- Job: a divider inside a liquid cooler. It spreads coolant over the middle of a fin field and keeps supply apart from return.
- Datum: centre of the fin field; fins run along y.
- Below: copper fins, 33.85 (x) by 43 (y), with a 6 mm lane at each x end. They must hold to the ceiling through this piece, against 10 bar.
- Above: a copper ceiling, 0.6 mm over the tips. Its openings are a supply chamber (x ±18, y −10.25 to 1.5), a return chamber (x ±22.9, y 3.75 to 10.25) and two gutters 4 wide at y ±19, reaching x ±21.4.
- Room: 46 x 43.7, corners 3.5.
- Flow: 1.1 l/min, out through the gutters, into the lanes, up to the return chamber. At most 0.35 bar across the whole cooler from port to port, of which this piece may take only a share.
- It must not be possible to fit it wrongly.
- 20,000 a year.

Copper sheet of 0.5 mm fills the 0.6 mm space with 0.05 for braze foil on each face. One stroke of a compound die cuts outline and slots.

The middle slot is 1.5 wide and 33.3 long, nearly the full width of the fin field. Coolant passes it at about 0.4 m/s.

Two exit slots, 2.5 wide at y ±19.4, lie under the gutters. They are 41.3 long, so they reach past the fins and let the coolant drop into the lanes. From there it rises through a notch at each end, 3 deep and 20.5 wide. The notches begin 1.9 mm outside the supply chamber, and that strip of brazed ceiling keeps the two flows apart.

Only about a quarter of each notch meets the return chamber. The rest makes the plate symmetric, so it works whichever way it goes in, and the oblong outline stops it going in crosswise. The narrowest web, outside the exit slots, is 1.1 mm.

The model, in FreeCAD:

```python
"""Jet plate."""

import FreeCAD as App
import Part
from FreeCAD import Vector

PORT_Y = 7
ROOM_L = 46
ROOM_W = 43.7
ROOM_R = 3.5
JET_T, JET_PLAY, JET_W, JET_L, JET_NOTCH = 0.5, 0.1, 1.5, 33.3, 3
EXIT_W, EXIT_Y, EXIT_X = 2.5, 19.4, 19.4  # slots over the ends of the channels
PLENUM_W = 6.5

JET_X, JET_Y, JET_NOTCH_Y = ROOM_L / 2 - JET_PLAY, ROOM_W / 2 - JET_PLAY, PORT_Y + PLENUM_W / 2


def upright_edges(shape):
    return [e for e in shape.Edges if e.BoundBox.ZLength > JET_T / 2]


def slot(length, width, y):
    r = width / 2
    x = length / 2 - r
    wire = Part.Wire([
        Part.LineSegment(Vector(-x, y - r, 0), Vector(x, y - r, 0)).toShape(),
        Part.Arc(Vector(x, y - r, 0), Vector(x + r, y, 0), Vector(x, y + r, 0)).toShape(),
        Part.LineSegment(Vector(x, y + r, 0), Vector(-x, y + r, 0)).toShape(),
        Part.Arc(Vector(-x, y + r, 0), Vector(-x - r, y, 0), Vector(-x, y - r, 0)).toShape(),
    ])
    wire.translate(Vector(0, 0, -1))
    return Part.Face(wire).extrude(Vector(0, 0, JET_T + 2))


plate = Part.makeBox(2 * JET_X, 2 * JET_Y, JET_T, Vector(-JET_X, -JET_Y, 0))
plate = plate.makeFillet(ROOM_R, upright_edges(plate))

notches = [
    Part.makeBox(2 * JET_NOTCH, 2 * JET_NOTCH_Y, JET_T + 2, Vector(x - JET_NOTCH, -JET_NOTCH_Y, -1))
    for x in (-JET_X, JET_X)
]
plate = plate.cut(notches)
plate = plate.makeFillet(
    0.5, [e for e in upright_edges(plate) if abs(e.CenterOfMass.y) < JET_NOTCH_Y + 1]
)

plate = plate.cut([
    slot(JET_L, JET_W, 0),
    slot(2 * EXIT_X + EXIT_W, EXIT_W, -EXIT_Y),
    slot(2 * EXIT_X + EXIT_W, EXIT_W, EXIT_Y),
])

result = plate
Part.show(result)
```
